A valve stem, ground to 9.45 mm, slides 14 mm up and down through a PTFE packing every few minutes. We need a part that scrapes deposits off it before they reach the packing. It doesn't have to hold pressure.

Measure from the floor of the packing bore, upward toward the packing. The floor is 2.5 mm thick and has a 12 mm hole for the stem. The bore above it is 15.5 mm wide for the first 0.6 mm, then 16 mm. When the valve opens, the plug comes up to 3.9 mm below the datum. From above, a guide bush with a flat foot, 9.6 mm inside and 14 mm outside, presses on the part with 260 N.

It sits in water, water-alcohol mixes and steam, from -10 to 180 °C, and nobody services it between overhauls. Quantity: 6,000 a year.

Scraping needs a thin edge that keeps its shape in steam. PTFE would creep away from the stem, so I turn the wiper from PEEK tube.

The lip has a 9.36 mm bore for 0.4 mm of its length, 0.09 mm tighter than the stem. Behind it the bore opens to 9.85 mm, so only the edge rubs. PEEK outgrows the steel by about 0.000033 per degree up to 143 °C, and by about 0.0001 above that, where it softens. At 180 °C this makes 0.07 mm (9.4 × (123 × 0.000033 + 37 × 0.0001)), so a lip only 0.04 mm tighter than the cold stem would then be 0.03 mm wider than it, and thin deposits would slip past to the packing. With 0.09 mm the lip still touches at 180 °C, but only 0.02 mm is left, so the bore is turned to +0/-0.05 mm. Cold, this stretches the lip by 1 to 1.5%, which PEEK bears.

The nose tapers from 11.4 to 10.45 mm and stands free in the 12 mm hole, so the lip can give. It ends flush with the metal, 2.5 mm down, clear of the plug.

A flange of 15.3 × 1.5 mm rests on the floor, where the bush holds it. Where both overlap, between 12 and 14 mm, 260 N over 41 mm² is 6.4 MPa.

The model, in build123d:

```python
"""Wiper, drawn from the floor of the packing bore upward. Its lip, drawn free, scrapes the stem at the lower end of the 12 mm hole; the guide bush holds its flange down.
BONNET_NOSE and PACKING_FLOOR are the lower and upper side of that floor, counted from a face 15 mm above it; only their difference is used."""

from build123d import *

BONNET_NOSE = -17.5
PACKING_D, PACKING_FLOOR, NOSE_HOLE_D = 16, -15, 12
STEM_D = 9.45
WIPER_T = 1.5


def outline(points):
    """Half section of a round piece from corners (diameter, height) or (diameter, height, corner radius)."""
    with BuildSketch(Plane.XZ) as half:
        Polygon(*[(d / 2, z) for d, z, *_ in points], align=None)
        for d, z, radius in (p for p in points if len(p) == 3):
            fillet(half.vertices().sort_by_distance((d / 2, z, 0))[0], radius)
    return half.sketch


WIPER_TIP = BONNET_NOSE - PACKING_FLOOR
WIPER_OUTSIDE = [(STEM_D + 1, WIPER_TIP), (NOSE_HOLE_D - 0.6, 0), (PACKING_D - 0.7, 0), (PACKING_D - 0.7, WIPER_T)]
WIPER_BORE = [(STEM_D - 0.09, WIPER_TIP), (STEM_D - 0.09, WIPER_TIP + 0.4), (STEM_D + 0.4, 0), (STEM_D + 0.4, WIPER_T)]  # the lip outgrows the stem by 0.07 at 180 C
points = [*WIPER_OUTSIDE, *WIPER_BORE[::-1]]

with BuildPart() as piece:
    revolve(outline(points), Axis.Z)

result = piece.part
```
